Turned by hand, this closure presses a loose flat ring, 49 mm outside, 24 mm inside and 1 mm thick, onto the rubber diaphragm that seals a brake-fluid reservoir, and it keeps the ring centred. With the reservoir's mouth as datum, the ring's top sits 2.2 mm up; the neck is 49 mm across, with a thread of 4 mm pitch and 50.8 mm crest diameter that winds 1.5 turns, from 8 to 2 mm below the mouth. The diaphragm's middle lies 3 mm below the mouth, and the space above it must breathe. Hands may be oily, the engine bay runs from -40 to 100 °C with peaks of 120 °C, and the yearly number is 50,000.

I choose injection-moulded polypropylene, in a heat-stabilised impact copolymer, because this grade keeps useful toughness at -40 °C, where plain homopolymer, brittle from about 0 °C down, could crack, and because it can give enough for a shallow thread to be pushed off the core. The thread stands 0.9 mm inside a 51.2 mm bore, about 4% of its radius, so the tool needs no unscrewing gear. It overlaps the neck's thread by 0.7 mm.

The outside is 57 mm across with twelve round lobes, which an oily hand can turn. The skirt is 13 mm deep and covers the neck's whole thread.

Inside, a ledge presses the ring over the diaphragm's rim. A short sleeve, reaching 4 mm below the ledge, fits the ring's 24 mm hole and centres it; it ends 1.2 mm above the diaphragm. Two grooves, 2 mm wide and 1 mm deep, cross the ledge and let air in past the thread. The top is 2 mm thick, and the walls have 1° of draft.

The model, in CadQuery:

```python
"""Cap. Z points up, out of the reservoir; z = 0 is the ledge's face that presses the ring (the spacer), 2.2 mm above the reservoir's mouth."""

from math import atan2, cos, hypot, pi, radians, sin, sqrt, tan
import cadquery as cq

WALL = 2.2
DRAFT = 1
SQUEEZE = 0.3
TANK_D = 49
TANK_H = 44
THREAD_START, THREAD_PITCH, THREAD_TURNS = 36, 4, 1.5
THREAD_H, THREAD_TIP, THREAD_FLANK, THREAD_PLAY = 0.9, 0.9, 30, 0.2
CAP_D, CAP_SKIRT, CAP_T, CAP_EDGE = 57, 13, 2, 2.5
CAP_LOBES, LOBE_R, CAP_TURN = 12, 12, 8
GRIP_FILLET = 3
CROWN_D, CROWN_BORE, CROWN_H = 20, 13, 0.6
LEDGE_H, VENTS, VENT_W, SLEEVE_R, SLEEVE_L = 1, 2, 2, 11, 4
SEAL_T = 1.5
SPACER_T = 1
CAP_SEAT = TANK_H + SEAL_T - SQUEEZE + SPACER_T
CAP_BORE = TANK_D + 2 * (THREAD_H + THREAD_PLAY)


def slope(angle):
    return tan(radians(angle))


def polar(radius, angle):
    return radius * cos(angle), radius * sin(angle)


def turned(corners):
    """A solid of revolution about the z axis, from (radius, height) corners; a third number rounds the corner."""
    points = [c[:2] for c in corners]
    section = cq.Sketch().polygon([*points, points[0]])
    for r, z, radius in [c for c in corners if len(c) == 3]:
        section.reset().vertices(cq.selectors.NearestToPointSelector((r, z, 0))).fillet(radius)
    return cq.Workplane("XZ").placeSketch(section.reset()).revolve(360, (0, 0), (0, 1))


def thread(tip, way, start):
    """The cap's coarse thread: its crest at the radius tip."""
    depth = THREAD_H + 0.4
    crest, root = THREAD_TIP / 2, THREAD_TIP / 2 + depth * slope(THREAD_FLANK)
    path = cq.Wire.makeHelix(THREAD_PITCH, THREAD_PITCH * THREAD_TURNS, tip, cq.Vector(0, 0, start))
    return (
        cq.Workplane("XZ", origin=(tip, 0, start))
        .polyline([(0, crest), (way * crest * slope(5), -crest), (way * depth, -root), (way * depth, root)])
        .close()
        .sweep(cq.Workplane(obj=path), isFrenet=True)
    )


r, bore, ledge, top, flare = CAP_D / 2, CAP_BORE / 2, TANK_D / 2 - WALL, LEDGE_H + CAP_T, CAP_SKIRT / 2 * slope(DRAFT)

# The grip's lobes are arcs, joined by tangent arcs in the valleys
step = pi / CAP_LOBES
lobe = r - LOBE_R
valley = lobe * cos(step) + sqrt((LOBE_R + GRIP_FILLET) ** 2 - (lobe * sin(step)) ** 2)
share = LOBE_R / (LOBE_R + GRIP_FILLET)
x, y = lobe + share * (valley * cos(step) - lobe), share * valley * sin(step)
reach, lean = hypot(x, y), atan2(y, x)

grip = cq.Workplane("XY", origin=(0, 0, -CAP_SKIRT)).moveTo(*polar(reach, -lean))
for i in range(CAP_LOBES):
    turn = 2 * step * i
    grip = (
        grip.threePointArc(polar(r, turn), polar(reach, turn + lean))
        .threePointArc(polar(valley - GRIP_FILLET, turn + step), polar(reach, turn + 2 * step - lean))
    )
cap = grip.close().extrude(CAP_SKIRT + top + CROWN_H + 1, taper=DRAFT)

# Inside, a sleeve centres the spacer and a ledge presses it
inside = [(0, LEDGE_H), (SLEEVE_R - 0.7, LEDGE_H, 0.5), (SLEEVE_R - 0.5, -SLEEVE_L), (SLEEVE_R + 0.5, -SLEEVE_L), (SLEEVE_R + 0.7, LEDGE_H, 0.5),
          (ledge - 1, LEDGE_H), (ledge, 0), (bore - flare, 0), (bore + flare, -CAP_SKIRT)]
crown = [(CROWN_D / 2 + CROWN_H, top), (CROWN_D / 2, top + CROWN_H), (CROWN_BORE / 2, top + CROWN_H), (CROWN_BORE / 2 - CROWN_H, top), (0, top)]
cap = cap.intersect(turned([*inside, (r + 1, -CAP_SKIRT), (r, top, CAP_EDGE), *crown]))

# Breather grooves lead from the thread across the ledge
vent_l = 2 * WALL + 1
vents = (
    cq.Workplane("XY")
    .polarArray(bore - 2 * flare - vent_l / 2, 0, 360, VENTS)
    .rect(vent_l, VENT_W)
    .extrude(LEDGE_H)
)
cap = cap.cut(vents)

flank_to_flank = THREAD_TIP + (THREAD_H - THREAD_PLAY) * slope(THREAD_FLANK)
cap = cap.union(thread(bore - THREAD_H, 1, THREAD_START + THREAD_PITCH * CAP_TURN / 360 - flank_to_flank - CAP_SEAT))

result = cap
```
